Each track wheel of a small crawler turns on a fixed axle held between two steel bars. Design that axle; 2,400 are needed a year.

All distances are from the wheel's middle plane, to both sides:
- two ball bearings, bore 20 mm, sit from 7 to 21 mm;
- loose spacer tubes, bore 20.2 mm, fill the gaps between the bearings and out to the bars; at the front wheels, the legs of a tension fork, with 20.4 mm holes, take the last 5 mm before each bar;
- the bars stand from 35 to 43 mm, with 20.4 mm holes, or slots of that width at the front wheels.

The axle must draw bars, spacers and inner rings into one tight stack that stays tight under vibration. It must also release for a bearing change, and let a front wheel be shifted along its slots. A bump loads the wheel with 4.7 kN. Nothing may stand out past the track's edge at 75 mm. Expect mud and water.

Bending decides the diameter. Half of 4.7 kN acts at each bearing, 25 mm from the middle of the bar: 59 N m. On a 20 mm axle that is 75 MPa, comfortable for C45.

The axle is turned from bar and zinc plated. The plain part measures 19.98 mm, so bearings slide on by hand; their inner rings stand still under the load and need no press fit.

Both ends carry M16 threads for lock nuts. The plain part is 84 mm long and so stops 1 mm inside the outer faces of the bars. The washers therefore press on the bars and not on the axle's shoulders, and the whole stack is clamped.

At 138 mm overall, each end lies 69 mm out, enough for a washer and a full lock nut, and 6 mm inside the track's edge. Both ends are alike, so it can't be fitted the wrong way round.

The part in CadQuery (millimetres):

```python
"""Axle."""

import cadquery as cq

AXLE_D = 19.98
AXLE_L = 138
AXLE_SEAT = 84
AXLE_THREAD = 16


def turned(profile):
    """A half section of (radius, z) points, revolved about z."""
    return cq.Workplane("XZ").polyline(profile).close().revolve(360, (0, 0), (0, 1))


end, seat_end, r = AXLE_L / 2, AXLE_SEAT / 2, AXLE_THREAD / 2
half = [(AXLE_D / 2, seat_end - 0.5), (AXLE_D / 2 - 0.5, seat_end), (r, seat_end), (r, end - 1.5), (r - 1.5, end), (0, end)]
axle = turned([*half, *((r, -z) for r, z in reversed(half))])

result = axle
```
